- Lines the pivot of a drone's folding arm, one in each of two nylon lugs.
- Lug: 8 mm hole, about 6.5 mm thick, 15 mm across at the pivot.
- An M5 screw passes through. Disc springs on it press with 1,400 N to give the fold its friction.
- That force must reach a nylon friction washer (15 mm, bore 5.3 mm) inside the fork without squeezing the lug.
- Between washer and lug there is 1.75 mm of room.
- Installed from inside the fork.
- The arm swings 135 degrees by hand, in dust and wet; 16,000 a year.

The spring force has to bypass the nylon lug, which would creep. The bush is therefore 7 mm long in a 6.5 mm lug: its plain end stands proud, takes the load from the screw's washer and passes it straight through. The washer's bore is 5.3 mm, so it bears on a ring of 7.3 by 5.3 mm, about 19.6 mm2, and 1,400 N gives 71 MPa, which brass bears easily.

At the other end a flange, 14 mm across and 1.7 mm thick, fills the room by the friction washer. It spreads the force to 11 MPa; the bare 8 mm end would press with 50 MPa and sink into the nylon.

C360 brass turns fast from bar and doesn't rust against the wet screw. The body is 0.08 mm over the hole and knurled to grip, with a 0.4 mm chamfer to start it. The 5.1 mm bore guides the screw closely.

The part in build123d (millimetres):

```python
"""Pivot bush."""

from build123d import *

PIVOT_HOLE, BUSH_HOLE, BUSH_PRESS, BUSH_L, BUSH_FLANGE_D, BUSH_FLANGE_T = 5.1, 8, 0.08, 7, 14, 1.7  # the body is knurled, which is not drawn; the flange faces the friction washer


def outline(points, plane=Plane.XY):
    return Face(Wire.make_polygon([plane.from_local_coords((a, b, 0)) for a, b in points]))


r = (BUSH_HOLE + BUSH_PRESS) / 2
with BuildPart() as bush:
    revolve(outline([(PIVOT_HOLE / 2, -BUSH_L), (r - 0.4, -BUSH_L), (r, 0.4 - BUSH_L), (r, 0), (BUSH_FLANGE_D / 2, 0), (BUSH_FLANGE_D / 2, BUSH_FLANGE_T), (PIVOT_HOLE / 2, BUSH_FLANGE_T)], Plane.XZ))

result = bush.part
```
